Design the starboard topside of a 13 m boat's hull, between the chine and the deck's inward-leaning upper side.

Datum: x aft of the bow, height above the keel.
- Chine underside: 510 high aft of x 7,900, 892 at x 3,425, and 1,324 where it meets the stem at x 600.
- Upper edge, at the deck side: 1,133 high at x 12,200, 1,526 at x 7,200, and 1,982 at the stem head, 43 mm forward of x 0.
- From x 7,300 aft the face is flat, flared 12 degrees, and 1,310 mm off the centreline at height 520. Forward it closes on a 10 mm stem bar.
- Transom: outer face at x 12,200 at keel height, raked 13 degrees aft.
- Three skin fittings with 40 mm threads: x 3,400 at 1,380 high, x 5,925 at 1,212, x 8,300 at 1,088.
- The largest unsupported bay is 480 x 1,095 mm, under 10 kPa of sea.

Four a year, for salt water.

At four a year a plate that bends one way is the cheap answer: laser cut flat from 5052-H32, then rolled. It is 12.7 m long, more than stock sheets and most laser tables, so it is cut in three lengths, which are butt welded in the flat, clear of the holes, before rolling. The after part stays flat. Forward, two bands bring it in to the stem, one of 12 m radius through 13.6 degrees and one of 30 m through 5.25.

The largest bay sets the thickness. At 5 mm it sees 0.5 x 0.01 x (480/5)² = 46 MPa, against about 65 beside a weld. At 4 mm it would see 72.

The lower edge runs 10 mm below the chine's underside. The upper edge meets the deck side at an outside corner, and the open vee between them takes the weld. The after end covers the transom's edge.

The three holes are 41 mm, which leaves 1 mm for the fittings' threads. They are cut with the outline, so nobody has to mark them out on a curved plate.

The model, in FreeCAD:

```python
"""Starboard side."""

import math
import FreeCAD as App
import Part
from FreeCAD import Vector

FLARE = 12
TUMBLEHOME = 22
RAKE = 13
TRANSOM_X = 12200  # at the keel
BOTTOM_T = 8
SHELL_T = 5
TRANSOM_T = 12
KEEL_T = 10
CHINE_Z = 510
CHINE_LIP = 10
CHINE_ROLL_X, CHINE_BANDS = 7900, ((26000, 8.7),)
SIDE_ROLL, SIDE_BANDS = (7300, -1310, 520), ((12000, 13.6), (30000, 5.25))
UPPER_ROLL, UPPER_TAPER, UPPER_BANDS = (7200, -1575, 1400), 0.045, ((13600, 14), (19900, 7.6))
RULING_LEAN = -0.25  # of the roll lines in the side plates
OUTLETS, OUTLET_D = ((5925, 1212), (8300, 1088)), 40  # bilge outlets, x and z
BOW_OUTLET = (3400, 1380)  # of the fore hold's pump, to starboard
GAP = 0.02
LAND = 10  # flat between two rolled bands


def sin(a):
    return math.sin(math.radians(a))


def cos(a):
    return math.cos(math.radians(a))


def tan(a):
    return math.tan(math.radians(a))


class Skin:
    """The outer face of a plate: flat, then rolled inward in bands (radius, angle) about lines along ruling.
    A place on it is s (along the middle of the plate, round the roll), w (along the roll lines) and a depth."""

    def __init__(self, origin, normal, thick, onward=(1, 0, 0), ruling=None, bands=()):
        self.origin, self.inward, self.thick = Vector(*origin), -Vector(*normal).normalize(), thick
        along = self.inward.cross(Vector(*ruling)) if ruling else Vector(*onward)
        along = (along - self.inward * along.dot(self.inward)).normalize()
        self.along = along * math.copysign(1, along.dot(Vector(*onward)))
        self.across = self.inward.cross(self.along)
        self.frame = [tuple(v) for v in (self.origin, self.along, self.across, self.inward)]
        self.runs = [(0, 0, 0, 0, 0)]  # s, a, b, heading, radius at the start of each flat or band
        s = a = b = turn = 0
        for radius, angle in bands:
            self.runs.append((s, a, b, turn, radius))
            a, b = a + radius * (sin(turn + angle) - sin(turn)), b + radius * (cos(turn) - cos(turn + angle))
            s, turn = s + math.radians(angle) * (radius - thick / 2), turn + angle
            self.runs.append((s, a, b, turn, 0))
            s, a, b = s + LAND, a + LAND * cos(turn), b + LAND * sin(turn)

    def profile(self, s, depth=0):
        s0, a, b, turn, radius = next((r for r in self.runs[::-1] if s >= r[0]), self.runs[0])
        if not radius:
            return a + (s - s0) * cos(turn) - depth * sin(turn), b + (s - s0) * sin(turn) + depth * cos(turn)
        now = turn + math.degrees((s - s0) / (radius - self.thick / 2))
        return a - radius * sin(turn) + (radius - depth) * sin(now), b + radius * cos(turn) - (radius - depth) * cos(now)

    def at(self, s, w, depth=0):
        a, b = self.profile(s, depth)
        return tuple(o + a * x + w * y + b * z for o, x, y, z in zip(*self.frame))

    def find(self, point):
        """s, w and depth of a point."""
        a, w, b = (sum((p - o) * k for p, o, k in zip(point, self.frame[0], axis)) for axis in self.frame[1:])
        for s0, a0, b0, turn, radius in self.runs[::-1]:
            ahead, deep = (a - a0) * cos(turn) + (b - b0) * sin(turn), (b - b0) * cos(turn) - (a - a0) * sin(turn)
            if ahead >= 0 and radius:
                return s0 + math.atan2(ahead, radius - deep) * (radius - self.thick / 2), w, radius - math.hypot(ahead, radius - deep)
            if ahead >= 0:
                return s0 + ahead, w, deep
        return a, w, b

    def depth(self, point):
        return self.find(point)[2]

    def half_breadth(self, x, z):
        return root(lambda y: self.depth((x, -y, z)), 800)

    def seat(self, point):
        """The place on the outer face next to a point, and the direction outward."""
        s, w, _ = self.find(point)
        place = Vector(*self.at(s, w))
        return place, Vector(*self.at(s, w, -1)) - place


def root(function, x):
    for _ in range(40):
        y = function(x)
        if abs(y) < 1e-6:
            break
        x -= max(-400, min(400, y * 0.01 / (function(x + 0.01) - y)))
    return x


def ridge(skin):
    """An outside corner, welded in the open vee."""
    return lambda outer, inner: skin.depth(inner) - skin.thick


def flush(skin):
    """Run past the other plate's edge, to its outer face."""
    return lambda outer, inner: skin.depth(inner)


def under(axis, value):
    return lambda outer, inner: value - max(outer["xyz".index(axis)], inner["xyz".index(axis)])


def arc_centre(a, m, b):
    """The centre of the arc through three points; None if they lie in line."""
    p, q = complex(*m) - complex(*a), complex(*b) - complex(*a)
    twice = 2 * (p.conjugate() * q).imag
    return complex(*a) - 1j * (abs(p) ** 2 * q - abs(q) ** 2 * p) / twice if abs(twice) > 0.06 * abs(q) else None


def spile(skin, near, limits):
    """The edges of a plate in the flat, one list of arcs (start, middle, end) for each limit.
    A point among the limits says roughly where the next corners lie."""

    def clear(limit, s, w):
        f = lambda s, w: limit(skin.at(s, w), skin.at(s, w, skin.thick))
        return f(s, w) / math.hypot(f(s + 0.5, w) - f(s - 0.5, w), f(s, w + 0.5) - f(s, w - 0.5)) - GAP

    def corner(one, two, s, w):
        for _ in range(80):
            f, g = clear(one, s, w), clear(two, s, w)
            if abs(f) + abs(g) < 1e-5:
                return s, w
            fs, fw, gs, gw = clear(one, s + 1, w) - f, clear(one, s, w + 1) - f, clear(two, s + 1, w) - g, clear(two, s, w + 1) - g
            ds, dw = (g * fw - f * gw) / (fs * gw - fw * gs), (f * gs - g * fs) / (fs * gw - fw * gs)
            step = min(1, 400 / math.hypot(ds, dw))
            s, w = s + ds * step, w + dw * step
        raise ValueError(f"two edges don't meet near {skin.at(s, w)}")

    def between(limit, a, b):
        spot = lambda k: ((a[0] + b[0]) / 2 - k * (b[1] - a[1]) / math.dist(a, b), (a[1] + b[1]) / 2 + k * (b[0] - a[0]) / math.dist(a, b))
        return spot(root(lambda k: clear(limit, *spot(k)), 0))

    def arcs(limit, a, b):
        m = between(limit, a, b)
        centre, tests = arc_centre(a, m, b), (between(limit, a, m), between(limit, m, b))
        if centre is None:
            fair = all(arc_centre(a, p, b) is None for p in tests)
        else:
            fair = all(abs(abs(complex(*p) - centre) - abs(complex(*a) - centre)) < 0.04 for p in tests)
        return [(a, m, b)] if fair or math.dist(a, b) < 60 else arcs(limit, a, m) + arcs(limit, m, b)

    sides = []
    for item in limits:
        if callable(item):
            sides.append((item, near))
        else:
            near = item
    corners = [corner(sides[k - 1][0], limit, *skin.find(spot)[:2]) for k, (limit, spot) in enumerate(sides)]
    return [arcs(limit, corners[k], corners[(k + 1) % len(sides)]) for k, (limit, _) in enumerate(sides)]


def bow_line(a, m, b):
    if arc_centre(a, m, b) is None:
        return Part.makeLine(Vector(*a), Vector(*b))
    return Part.Arc(Vector(*a), Vector(*m), Vector(*b)).toShape()


def blank(skin, near, limits):
    """The face of a plate, as it is cut in the flat."""
    return Part.Face(Part.Wire([bow_line(*arc) for side in spile(skin, near, limits) for arc in side]))


def fence_face(skin, edge):
    """The cut through a rolled plate along an edge of its blank, square to the plate."""
    count = max(6, round(edge.Length / 50))
    first, last = edge.ParameterRange
    spots = [edge.valueAt(first + (last - first) * k / count) for k in range(count + 1)]
    low, high = ([Vector(*skin.at(p.x, p.y, depth)) for p in spots] for depth in (-5, skin.thick + 5))
    if all(p.distanceToLine(row[0], row[-1] - row[0]) < 1e-6 for row in (low, high) for p in row[1:-1]):
        return Part.Face(Part.makePolygon([low[0], low[-1], high[-1], high[0], low[0]]))
    rails = []
    for row in (low, high):
        curve = Part.BSplineCurve()
        curve.interpolate(Points=row, Parameters=[float(k) for k in range(count + 1)])
        rails.append(curve.toShape())
    return Part.makeRuledSurface(*rails)


def rolled(skin, face):
    """A flat face, rolled onto its skin. The edges stay square to the plate."""
    box = face.BoundBox
    marks = [box.XMin - 50, *(run[0] for run in skin.runs[1:] if box.XMin - 50 < run[0] < box.XMax + 50), box.XMax + 50]
    outer, inner = (
        [bow_line(*(skin.profile(s, depth) for s in (a, (a + b) / 2, b))) for a, b in zip(marks, marks[1:])]
        for depth in (0, skin.thick)
    )
    start, end = (Part.makeLine(Vector(*skin.profile(s)), Vector(*skin.profile(s, skin.thick))) for s in (marks[0], marks[-1]))
    slab = Part.Face(Part.Wire([*outer, end, *inner[::-1], start])).extrude(Vector(0, 0, box.YLength + 100))
    slab.Placement = App.Placement(Vector(*skin.at(0, box.YMax + 50)), App.Rotation(skin.along, skin.inward, -skin.across, "XYZ"))

    fence = Part.makeCompound([fence_face(skin, edge) for edge in face.Edges])
    fence.sewShape()
    parts, _ = slab.generalFuse([fence])
    return min(parts.Solids, key=lambda part: abs(part.Volume - face.Area * skin.thick))


def facet(point, bearing, lean, thick):
    """A wall through a point. bearing: the way it faces, 0 forward, 90 to port, 180 aft; lean: inward from upright."""
    return Skin(point, (-cos(bearing) * cos(lean), -sin(bearing) * cos(lean), sin(lean)), thick, (sin(bearing), -cos(bearing), 0))


def drill(piece, d, places, depth=30, above=0):
    """Holes that go down from each place."""
    for point, outward in places:
        piece = piece.cut(Part.makeCylinder(d / 2, depth + above, point - outward * depth, outward))
    return piece


def on_face(skin, x, z):
    """The place on a skin at x and z."""
    return skin.seat((x, -skin.half_breadth(x, z), z))


FORWARD = (-1, 0, 0)
CHINE = Skin((CHINE_ROLL_X, 0, CHINE_Z), (0, 0, -1), BOTTOM_T, FORWARD, (0, 1, 0), CHINE_BANDS)
SIDE = Skin(SIDE_ROLL, (0, -cos(FLARE), -sin(FLARE)), SHELL_T, FORWARD, (RULING_LEAN, -tan(FLARE), 1), SIDE_BANDS)
UPPER = Skin(UPPER_ROLL, (UPPER_TAPER, -cos(TUMBLEHOME), sin(TUMBLEHOME)), SHELL_T, FORWARD, (RULING_LEAN, sin(TUMBLEHOME), cos(TUMBLEHOME)), UPPER_BANDS)
TRANSOM = facet((TRANSOM_X, 0, 0), 180, -RAKE, TRANSOM_T)
AT_KEEL = under("y", -KEEL_T / 2)
STERN_CHINE, STEM_CHINE, STEM_HEAD = (12300, -1250, CHINE_Z), (600, 0, 1320), (100, 0, 1980)
OUTLET_SEATS = [on_face(SIDE, x, z) for x, z in (*OUTLETS, BOW_OUTLET)]

# drawn to port, then mirrored to starboard
side = rolled(SIDE, blank(SIDE, STERN_CHINE, [flush(TRANSOM), lambda outer, inner: CHINE.depth(outer) + CHINE_LIP, STEM_CHINE, AT_KEEL, STEM_HEAD, ridge(UPPER)]))
side = drill(side, OUTLET_D + 1, OUTLET_SEATS, above=2).removeSplitter()

result = side.mirror(Vector(0, 0, 0), Vector(0, 1, 0))
Part.show(result)
```
